- The outer, cup-shaped half of a gearless motor's housing, used in every driven joint and wheel of a robot. 1,800 a year.
- Datum: motor axis, back face z = 0, open end z = 36.5.
- Magnet ring, Ø130.96, sits at z = 11 to 31. Still parts inside come down to z = 7.5.
- Spindle, Ø16 press fit, its collar resting at z = 7. Its bearing, centred at z = 12, pushes sideways with 850 N when the robot stands, and with several times that in a hard fall.
- Cover at the open end: spigot Ø130.96 × 1.5, eight M3 screws on radius 69 from 22.5°, a 3 mm dowel at 11.25°.
- Back: pilot Ø123.96 × 1.5, eight M4 screws on radius 68 from 22.5°, a 4 mm dowel at 0°.
- As a wheel, it carries a tyre of 140.8 bore, stretched about 2%, and a toothed ring that centres on Ø143.2 over the first 5 mm.
- Torque 17 N m.

Magnets and spindle must run true to each other, so I turn the drum from a 6061 slug and cut the magnet seat and the spindle's bore in one chucking.

The outside is 144 mm, which stretches the tyre by 2.2%, with a 143.2 mm band at the back for the toothed ring. The wall round the magnets is 6.5 mm, because the M3 threads at radius 69 need metal on both sides.

The floor lies between z = 2 and 7, clear of the still parts by 0.5 mm. It grips the spindle over 4.6 mm. The bearing's 850 N acts 7.7 mm from the middle of that grip, which gives about 130 MPa at its edge before the collar helps, half of the alloy's yield. In a hard fall the collar must take its share, which is to be tested.

Further out, five pockets thin the floor to 3 mm and leave ribs 4 mm wide. The torque is easy: 17 / 0.068 / 8 = 31 N a screw.

The model, in build123d:

```python
"""Motor drum."""

import math
from build123d import *

PITCH = {2.5: 0.45, 3: 0.5, 4: 0.7, 5: 0.8, 6: 1.0, 8: 1.25, 16: 1.5}
LEAD = 0.4  # lead-in chamfer
DOWEL = 4
DOWEL_DEPTH = 7
SMALL_DOWEL = 3
SMALL_DOWEL_DEPTH = 5.5
DRUM_R = 72
DRUM_L = 36.5
DRUM_BAND = 7.5
RECESS_R = 62
RECESS = 2
RIBS, RIB_W, BACK_POCKET = 5, 4, (15.5, 60, 4)  # inner radius, outer radius, floor
BACK_SCREW_R, RING_SCREWS, BACK_TAP = 68, 8, 8.2
COVER_SCREW_R = 69
COVER_TAP = 8.5
FLOOR_Z, SPINDLE_D = 7, 16
RING_R = 65.5
MAGNET_R = 60.5
RING_Z = (11, 31)
DOWN = (Align.CENTER, Align.CENTER, Align.MAX)


def polar(r, angle, centre=(0, 0)):
    return (centre[0] + r * math.cos(math.radians(angle)), centre[1] + r * math.sin(math.radians(angle)))


def ring(r, count, start=0.0):
    return [polar(r, start + 360 * k / count) for k in range(count)]


BACK_SCREWS, COVER_SCREWS = ring(BACK_SCREW_R, RING_SCREWS, 22.5), ring(COVER_SCREW_R, RING_SCREWS, 22.5)
BACK_DOWEL, COVER_DOWEL = (BACK_SCREW_R, 0), polar(COVER_SCREW_R, 90 / RING_SCREWS)  # they clock coupling plate and cover to the drum


def chamfered(corners):
    """A turned outline from (r, z) corners; a third number breaks that corner."""
    points = []
    for k, (r, z, *size) in enumerate(corners):
        for other in (corners[k - 1], corners[(k + 1) % len(corners)]) if size else ():
            run = math.dist((r, z), other[:2])
            points.append((r + (other[0] - r) * size[0] / run, z + (other[1] - z) * size[0] / run))
        points += [] if size else [(r, z)]
    return points


def half_section(corners):
    with BuildSketch(Plane.XZ) as section:
        with BuildLine():
            Polyline(*chamfered(corners), close=True)
        make_face()
    return section.sketch


def on(z, points, down=False):
    """Places for holes that enter at height z, from above or from below."""
    return [Pos(x, y, z) * Rot(180 * down, 0, 0) for x, y in points]


def bore(places, d, depth, lead=0.0):
    with Locations(*places):
        Cylinder(d / 2, depth, align=DOWN, mode=Mode.SUBTRACT)
        if lead:
            Cone(d / 2, d / 2 + lead, lead, align=DOWN, mode=Mode.SUBTRACT)


def drill_depth(d, depth):
    return round(depth + 1.75 * PITCH[d], 1)


def tapped(places, d, depth):
    """Blind threads, with the tapping drill's run-out."""
    bore(places, d, depth)
    bore(places, d - PITCH[d], drill_depth(d, depth))


def sectors(inner, outer):
    """The five pockets between the ribs of a motor's face."""
    with BuildSketch() as pockets:
        Circle(outer)
        Circle(inner, mode=Mode.SUBTRACT)
        with PolarLocations(outer / 2, RIBS, 180 / RIBS):
            Rectangle(outer + RIB_W, RIB_W, mode=Mode.SUBTRACT)
        fillet(pockets.vertices().filter_by(lambda v: abs(v.Y) > 0.01), 3.2)
    return pockets.sketch


DRUM = [(SPINDLE_D / 2, RECESS), (RECESS_R, RECESS), (RECESS_R, 0, LEAD), (DRUM_R - LEAD, 0, LEAD), (DRUM_R - LEAD, DRUM_BAND), (DRUM_R, DRUM_BAND + LEAD), (DRUM_R, DRUM_L, LEAD), (RING_R, DRUM_L, LEAD), (RING_R, RING_Z[0]), (MAGNET_R + 1, RING_Z[0], LEAD), (MAGNET_R + 1, FLOOR_Z), (SPINDLE_D / 2, FLOOR_Z, LEAD)]

with BuildPart() as drum:
    revolve(half_section(DRUM), Axis.Z)
    extrude(sectors(*BACK_POCKET[:2]), BACK_POCKET[2], dir=(0, 0, 1), mode=Mode.SUBTRACT)
    tapped(on(0, BACK_SCREWS, down=True), 4, BACK_TAP)
    tapped(on(DRUM_L, COVER_SCREWS), 3, COVER_TAP)
    bore(on(0, [BACK_DOWEL], down=True), DOWEL, DOWEL_DEPTH)
    bore(on(DRUM_L, [COVER_DOWEL]), SMALL_DOWEL, SMALL_DOWEL_DEPTH)

result = drum.part
```
